The lower die that closes a pin-back button has a fixed pedestal and this ring, which slides on it. Heights are from the table that carries both.
- Pedestal: 21.93 mm thick up to 23 mm, then 29.33 mm up to a flat land at 29.55 mm. The wider head holds the ring down.
- Three springs, 8.4 mm across, stand on a 24 mm radius and press up under the ring at 25 mm with 62 N each.
- The upper die's 41.5 mm pilot, tapered to 39.2 mm, lands in the ring up to 1.2 mm off centre.
- A covered shell, 31.75 mm across, is then pushed down with up to 2.5 kN. Its skirt and rim must be turned inward and end on the land as the ring sinks 3 mm to the table.
- Room: 76 mm across, 43 mm high.
- 1,500 a year.

The folding is done by a 45° bevel, from 32.2 mm, just wider than the shell, down to 29.4 mm. With the ring up, the bevel's foot is at 32.6 mm. After 3 mm of travel it is at 29.6 mm, level with the land within 0.05 mm, so the rim slides from one onto the other.

Above the bevel a 41.7 mm counterbore, 5 mm deep, takes the pilot. Its mouth is chamfered by 1.2 mm to help catch it off centre.

Below, bores of 29.4 and 22 mm slide on the pedestal with 0.07 mm of play before plating. The step between them, at 23 mm, stops the ring under the pedestal's head. The underside is 3 mm above the table, so the table itself ends the travel.

The ring is 60 mm across. The 9 mm spring pockets leave 1.5 mm of wall outside. Free-cutting steel is turned with bevel and bores in one chucking, then drilled and brass plated. It is not hardened, so the bevel will lose its plating in use.

CAD program (CadQuery, mm):

```python
"""Crimp ring. The 45 degree bevel tucks the skirt in and bends the shell's rim toward the pedestal's land."""

import cadquery as cq

EDGE = 0.5
SPRING_R = 24
SPRING_COUNT = 3
ARTWORK_BORE = 41.7
BACK_BORE = 29.4
RING_D = 60
RING_TOP = 39
RING_FLOOR = 34
MOUTH = 1.2
COLUMN_D = 22
CRIMP_TRAVEL, CRIMP_SHOULDER, BEVEL_D = 3, 23, 32.2
BEVEL_FOOT = RING_FLOOR - (BEVEL_D - BACK_BORE) / 2
CRIMP_POCKET = 9
POCKET_TOP = 25

COUNTERBORE = [(ARTWORK_BORE / 2 + MOUTH, RING_TOP), (ARTWORK_BORE / 2, RING_TOP - MOUTH), (ARTWORK_BORE / 2, RING_FLOOR)]
CRIMP_INSIDE = [*COUNTERBORE, (BEVEL_D / 2, RING_FLOOR), (BACK_BORE / 2, BEVEL_FOOT), (BACK_BORE / 2, CRIMP_SHOULDER),
                (COLUMN_D / 2 + EDGE, CRIMP_SHOULDER), (COLUMN_D / 2, CRIMP_SHOULDER - EDGE), (COLUMN_D / 2, CRIMP_TRAVEL)]

rim = [(RING_D / 2, CRIMP_TRAVEL), (RING_D / 2, RING_TOP)]
ring = (
    cq.Workplane("XZ")
    .polyline([*CRIMP_INSIDE, *rim])
    .close()
    .revolve(360, (0, 0), (0, 1))
    .edges("%CIRCLE")
    .edges(cq.selectors.RadiusNthSelector(-1))
    .chamfer(EDGE)
)
pockets = (
    cq.Workplane("XY")
    .polarArray(SPRING_R, 0, 360, SPRING_COUNT)
    .circle(CRIMP_POCKET / 2)
    .extrude(POCKET_TOP)
)

result = ring.cut(pockets)
```
